- One of two posts that hold a sheet belt guard off a steel side plate.
- Datum: the side plate's face, on the post's axis.
- The guard's inner face is 92.1 mm away. Plate (4.76 mm) and guard (1.9 mm) each have a 9 mm hole on the axis.
- The post passes through the loop of a running belt, whose inner face is 16 mm from the axis when tight.
- Load: the guard weighs about 2.6 kg, and the aluminium shaft cap screwed to it 0.75 kg. Allow a 5 g jolt, 165 N, taken at the guard's end by this post alone.
- The guard comes off for belt changes; the post stays.
- Oil, dust, damp.
- 300 a year.

The belt decides how thick the post can be. Bar of 15.875 mm, used at its drawn size, leaves 8 mm to the tight belt and still gives the guard a broad seat round its 9 mm hole.

A jolt of 165 N on 92 mm makes 15 N m, about 41 MPa over the threaded root. Strength is no concern, so I choose free-cutting steel, which turns and taps quickly, and zinc plate it.

The length is faced to 92.1 mm. Each end has its own M8 thread, 18 mm deep. With separate bolts, the guard's can come out while the post stays tight on the plate. The ends are chamfered 0.5 mm so that they seat flat.

The model, in CadQuery:

```python
"""Main pillar."""

import cadquery as cq

T2 = 1.9
PITCH = {3: 0.5, 4: 0.7, 5: 0.8, 6: 1, 8: 1.25, 10: 1.5, 12: 1.75}  # ISO coarse threads
ARM_IN = 217
MAIN_GUARD_Y = 123


def tap(size, depth):
    """A blind thread that runs along z, with its tapping hole 3 pitches deeper."""
    core, deep = (size - PITCH[size]) / 2, depth + 3 * PITCH[size]
    return (
        cq.Workplane("XZ")
        .polyline([(0, 0), (size / 2, 0), (size / 2, depth), (core, depth), (core, deep), (0, deep + core * 0.6)])
        .close()
        .revolve(360, (0, 0), (0, 1))
    )


length = ARM_IN - MAIN_GUARD_Y - T2
thread = tap(8, 18)

result = (
    cq.Workplane("XY")
    .circle(15.875 / 2)
    .extrude(length)
    .faces("<Z or >Z")
    .edges()
    .chamfer(0.5)
    .cut(thread)
    .cut(thread.mirror("XY", (0, 0, length / 2)))
)
```
